A soccer robot's upper back needs a removable lid that gives access to the power board and carries a glued foam pad, 124 mm wide, 106 high and 34 thick. Heights start at the top edge of the cover below. Two posts have M3 threads 69 mm either side of the middle, at heights 16 and 99. The side plates' rear edges follow the posts' rear plane up to 130, then slope inward at 45° to 146. Strap anchors stand outside the side plates, from 75 mm off the middle, and reach behind that plane above height 115. The pad begins at height 4. The board, at heights 66 to 126, needs air. The lid carries no body load; six are made a year.

As the lid carries only its pad, I use 1.5 mm 5052-H32 sheet, laser-cut, bent and anodised. This alloy takes a bend radius of one thickness.

The lid is 149 mm wide, so it passes between the strap anchors with 0.5 mm on each side. It starts 1 mm above the lower cover and folds in at 45° along the side plates' slope. A lip at the bottom, reaching 10 mm from the inner face, stiffens the long free edge below the pad.

Six 54 × 27 mm windows take out weight where the pad covers them; the pad is glued to the bars between them and to the bands above and below. Four 54 × 4 mm slots sit at heights 113 and 121, above the pad's top edge at 110, and let the board's heat out. The upper two end at 123, 7 mm below the fold at 130; slots this long need 2.5 thicknesses plus the bend radius, 5.25 mm, or bending pulls them out of shape. Centred between pad and fold, they would end only 4 mm below it, so both rows sit 3 mm lower; they still clear the pad by 1 mm. Four 3.2 mm holes take the post screws.

The part in build123d (millimetres):

```python
"""Back cover. The service lid. It carries nothing but its pad; with it off, every plug and fuse of the power board is in reach.

x points to the rear from the posts' rear plane. z = 84 is the top edge of the cover below, from which the brief counts its heights.
"""

import math
from build123d import *

THIN = 1.5
SHEET = 2
CLEAR = {2: 2.2, 2.5: 2.7, 3: 3.2, 4: 4.3, 5: 5.3}
SIDE = 73
DECK_Z = 230
BEVEL = 16
POST = 8
POST_Y = SIDE - POST / 2
COVER_SCREWS = (100, 183)
DOOR_GAP = 0.5
VENT = (20, 4)
BACK_PAD = (34, 88, 194)
SEAT_PAD = (44, -6, 84)
BACK_LIP = 10
BACK_SEAM = 1


def polar(radius, angle):
    return radius * math.cos(math.radians(angle)), radius * math.sin(math.radians(angle))


def strip(thickness, start, heading, *moves):
    """The edge view of bent sheet. It lies to the left of a path of lengths and (angle, inner radius) bends."""
    here, left, right = Vector(*start), [], []
    for move in moves:
        side = Vector(*polar(thickness, heading + 90))
        if isinstance(move, tuple):
            angle, radius = move
            reach = radius + thickness if angle > 0 else -radius
            centre = here + Vector(*polar(reach, heading + 90))
            for edges, r in ((right, reach), (left, reach - thickness)):
                edges.append(Edge.make_three_point_arc(*(centre + Vector(*polar(r, heading - 90 + angle * k / 2)) for k in range(3))))
            heading += angle
            here = right[-1] @ 1
        else:
            there = here + Vector(*polar(move, heading))
            right.append(Edge.make_line(here, there))
            left.append(Edge.make_line(here + side, there + side))
            here = there
    return Face(Wire([*right, Edge.make_line(right[-1] @ 1, left[-1] @ 1), *left, Edge.make_line(left[0] @ 0, right[0] @ 0)]))


def discs(diameter, spots, at=(0, 0)):
    return [Face(Wire.make_circle(diameter / 2, Plane((at[0] + x, at[1] + y, 0)))) for x, y in spots]


def sketch(faces, plane=Plane.XY):
    """Faces laid on a plane, to extrude or revolve."""
    return [plane * face for face in (faces if isinstance(faces, list) else [faces])]


def cover_section(gauge, bottom, lip=0):
    """A cover's edge view, with its inner face on x = 0, its bevel leaning in at the top, and perhaps a lip turned out at the bottom."""
    tangent = gauge * math.tan(math.radians(22.5))
    rise, bevel = DECK_Z - BEVEL - tangent - bottom, ((45, gauge), BEVEL * math.sqrt(2) - tangent)
    if lip:
        return sketch(strip(gauge, (lip, bottom + gauge), 180, lip - 2 * gauge, (-90, gauge), rise - 2 * gauge, *bevel), Plane.XZ)
    return sketch(strip(gauge, (gauge, bottom), 90, rise, *bevel), Plane.XZ)


def cover_holes(heights):
    return discs(CLEAR[3], [(side * POST_Y, z) for side in (-1, 1) for z in heights])


with BuildPart() as cover:
    extrude(cover_section(THIN, SEAT_PAD[2] + BACK_SEAM, BACK_LIP), SIDE + SHEET - DOOR_GAP, both=True)
    with BuildSketch(Plane.YZ):
        add(cover_holes(COVER_SCREWS))
        with Locations((0, (BACK_PAD[1] + BACK_PAD[2]) / 2 + 3)), GridLocations(59, 32, 2, 3):  # under the pad
            RectangleRounded(54, 27, 6)
        with Locations((0, (BACK_PAD[2] + DECK_Z - BEVEL) / 2 - 3)), GridLocations(59, 2 * VENT[1], 2, 2):  # vents behind the power board, low enough that the fold doesn't distort them
            SlotOverall(54, VENT[1])
    extrude(amount=THIN, mode=Mode.SUBTRACT)

result = cover.part
```
